A leg rest stands on a couch padded with 20 mm of foam, on two 20 mm square runners, 294 mm long, whose centre lines are 420 mm apart. Its single column, 25 mm square, stands midway between them. Design the member that joins the column to one runner. Between the runners lies a mat that rises 3 mm above the surface they stand on, and the member must pass over it without touching. The rest carries 250 N, which may all come on one runner if a patient's legs lie to one side. Two members per rest make 400 a year, for dry rooms.

The member must clear the mat and still meet the runner squarely. A tube 15 mm high is set level with the runner's top; on a runner 20 mm high that would leave 5 mm under it, and so 2 mm above the mat. It is 25 mm wide, which matches the column's face and gives a weld across its full width.

Those 2 mm would hold only while the rest is empty. Even shared equally, 250 N press each runner into the foam with 125 / (294 × 20) = 0.021 MPa, and ordinary upholstery foam gives 40%, here 8 mm, at about 0.005 MPa; so the member would come down on the mat, at least 6 mm short of clearing it. The runners' designer is therefore asked for runners 40 mm high and still 20 mm wide, and the column's designer to raise the column by 20 mm, which lifts the rest's top as much. Level with the higher runners' top, the member starts 40 − 15 − 3 = 22 mm above the mat, which is more than the foam's whole 20 mm. Its own shape depends only on the runners' width.

The length from face to face is 210 − 10 − 12.5 = 187.5 mm.

With all 250 N on one runner, the moment at the column is 250 × 197.5 = 49 N m. A wall of 1.5 mm, with the tube's rounded corners, gives 475 mm³, and so 104 MPa in S235.

Both ends are closed by welding. A 4 mm hole in the underside lets hot air out, and stays out of sight. Sawing and one drilled hole finish the piece.

The model, in CadQuery:

```python
"""Stool tie."""

import cadquery as cq

VENT = 4
LIGHT_WALL = 1.5
RUNNER = 20  # its width; it must become 40 high, so that the tie clears the mat when the foam gives
RUNNER_Y = 210
COLUMN = 25
TIE_H = 15


def box_section(length, w, h, wall):
    outer = (
        cq.Workplane("YZ")
        .rect(w, h)
        .extrude(length)
        .edges("|X")
        .fillet(2 * wall)
    )
    inner = (
        cq.Workplane("YZ")
        .rect(w - 2 * wall, h - 2 * wall)
        .extrude(length)
        .edges("|X")
        .fillet(wall)
    )
    return outer.cut(inner)


TIE_L = RUNNER_Y - RUNNER / 2 - COLUMN / 2


def make_stool_tie():
    vent = (
        cq.Workplane("XY", origin=(TIE_L / 2, 0, -TIE_H / 2))
        .circle(VENT / 2)
        .extrude(LIGHT_WALL)
    )
    return box_section(TIE_L, COLUMN, TIE_H, LIGHT_WALL).cut(vent)


result = make_stool_tie()
```
